Eight robot cables (two of 5.5 mm, two of 4.5 and four of 3.5) pass through the middle of a motor that turns at up to 3,400 rpm, and this part must keep them off its shaft and keep the reducer's grease out of the motor. Take the reducer's output face as zero: there a 30 mm H7 recess, 2 mm deep above an O-ring, with a 25 mm hole behind it, holds the part and turns slowly with it, and the driven link covers that face with a 10 mm wall that has a 23 mm hole. On the motor's side a lip seal for a 25 mm track spins 9 to 13 mm in and is fitted blind, the shaft's 23 mm bore runs from 32 to 158.5 mm, and the encoder's back is at 161.5 mm. A slit bush, pushed into each end of the part's bore after the cables, covers the edge and leaves them 18.4 mm.

The cables' sections add up to 118 mm². A 20 mm bore gives 314 mm², and 266 mm² within the bushes, which leaves them free to twist. Round it the barrel is 21.8 mm, a wall of 0.9 mm, and runs 0.6 mm clear of the spinning shaft. So thin a tube, 171.5 mm long, calls for strong steel: 42CrMo4, turned.

The seal rubs at π × 0.025 × 3,400 / 60 = 4.5 m/s, so its track is ground and hard chromed. It is ground to 24.96 mm, and 20 µm of chrome brings it to 25. Nobody can see the lip during assembly; the barrel passes it without touching, and a 20° ramp then opens it onto the track.

A collar, 2 mm long, is pressed into the recess. It is ground to 30.01 mm, and the chrome adds to its grip, so the seal's drag cannot turn the tube. The link's wall traps the collar.

The model, in CadQuery:

```python
"""Cable tube 32 hat. The reducer's output face, the brief's zero, lies at z = 55; the motor's side is below it."""

import math
import cadquery as cq

TUBE_END = 10
PLATE_SPIGOT, REDUCER_PILOT, SHAFT_SEAL_T, BEARING_SHOULDER, FIT = 3, 3, 5, 2, 0.04
WINDING_GAP = 2.5
TUBE_COLLAR = 2.5
TUBE_COLLAR_T = 2
JOURNAL_GRIP = 0.01
LIP_LEAD_ANGLE, HAT_COVER_T, COLLAR_LEAD, COLLAR_LEAD_ANGLE = 20, 5, 0.2, 30
WAVE_SPRING_T = 2

# z runs from the face that seats in the casting toward the output
flange_t = 27  # reducer: bolting flange, length from its back to the output face
length = 42 + HAT_COVER_T
web = 10  # the driven link: thickness under the output screws
adapter_t = 8  # motor housing
plate_t = 9
stator_length = 48  # motor
bearing = (30, 42, 7)
brake = (84, 20, 4)  # body diameter, length, flange thickness
cam_t = 12
tube_d = (22, 20)  # outside and inside diameter of the cable tube, and its seal's track
track_d = 25

recess = adapter_t - REDUCER_PILOT - 0.5
spring_seat = recess - SHAFT_SEAL_T - BEARING_SHOULDER
bearing_front = spring_seat - WAVE_SPRING_T
stator_front = bearing_front - bearing[2] - WINDING_GAP
plate_front = stator_front - stator_length - WINDING_GAP
can_end = plate_front - PLATE_SPIGOT
output_z = adapter_t + length
brake_back = can_end - plate_t - brake[1]
cam_back = adapter_t + flange_t + 1
tube_seal_z = cam_back + cam_t / 2
tube_collar_d = track_d + 2 * TUBE_COLLAR


def tan(degrees):
    return math.tan(math.radians(degrees))


def cable_tube_section():
    """The outside, from the encoder's end to the output's. The collar is pressed flush into an H7 recess of the reducer's output, onto its O-ring, and its chrome adds to the grip.
    The barrel passes the seal without touching it, and a ramp opens the lip onto its track, which is ground under size for hard chrome."""
    r, end, tip, under = tube_d[0] / 2, brake_back - TUBE_END, output_z + web, output_z - TUBE_COLLAR_T
    barrel, track, collar = r - 0.1, (track_d - FIT) / 2, (tube_collar_d + JOURNAL_GRIP) / 2
    ramp = [(radius, tube_seal_z + (radius - track) / tan(LIP_LEAD_ANGLE)) for radius in (barrel, track)]
    lead = [(collar - COLLAR_LEAD, under), (collar, under + COLLAR_LEAD / tan(COLLAR_LEAD_ANGLE))]
    return [(r - 0.4, end), (barrel, end + 1), *ramp, (track, under), *lead, (collar, output_z), (r, output_z), (r, tip)]


outside, bore = cable_tube_section(), tube_d[1] / 2
result = (
    cq.Workplane("XZ")
    .polyline([(bore, outside[0][1]), *outside, (bore, outside[-1][1])])
    .close()
    .revolve(360, (0, 0, 0), (0, 1, 0))
)
```
